This part joins the body of a hand-posed desk robot to its base and lets the body turn and lean. Measured down from the centre of the swivel, the body's underside is at 12 mm, with an oval opening 18 mm fore and aft by 15.9 across, and the ABS base's top is at 22.4 mm, with a square socket 9.2 wide and 13 deep. Inside the body, a seat and a soft pad made for a 24 mm ball press with about 22 N from front and back. The body must turn all round and lean at least 8° fore and aft, but stop before 5° sideways, where it would crush the tracks. With the base held, a push of 5 N may come 153 mm above the swivel. Two are needed a year, for indoor use.

The opening can serve as the stop, so the stem's diameter sets the travel. At 14 mm it meets the rim at 9° fore and aft and at about 4.4° sideways, which suits both limits without another feature.

I print ball, stem and foot as one solid piece in ABS, which can be welded into the base. It stands on the ball, whose hidden pole is cut flat, about 17 mm across, to give it a footing on the bed. The seat and pad press from front and back, so most of their contact stays on the round.

The foot is a 9 mm square key, 12 long. It fixes the heading, and the shoulder above it sits on the base and fixes the height. The layers lie across the stem, so I check the key's root: 5 N × 176 mm = 880 N mm, on 9³/6 = 121 mm³, gives about 7 MPa. That is modest even across layers.

The part in build123d (millimetres):

```python
"""Waist post. The ball at the origin; the post and its square foot run up z."""

from build123d import *

LEAD_IN = 0.4
CORNER = 1
POST_D, WAIST_BALL_D = 14, 24
POST_KEY, POST_KEY_LENGTH = 9, 12
WAIST_GAP = 10.4
WAIST_DEPTH = 12  # ball centre above the torso's bottom
ON_BED = (Align.CENTER, Align.CENTER, Align.MIN)


def ball(d):
    """A ball about the origin. Its hidden pole is flat to stand on the bed."""
    with BuildPart() as part:
        Sphere(d / 2, arc_size1=-45, align=None)
    return part.part


foot = WAIST_DEPTH + WAIST_GAP
with BuildPart() as post:
    add(ball(WAIST_BALL_D))
    Cylinder(POST_D / 2, foot, align=ON_BED)
    with BuildSketch(Plane.XY.offset(foot)):
        RectangleRounded(POST_KEY, POST_KEY, CORNER)
    extrude(amount=POST_KEY_LENGTH)
    chamfer(post.edges().group_by(Axis.Z)[-1], LEAD_IN)

result = post.part
```
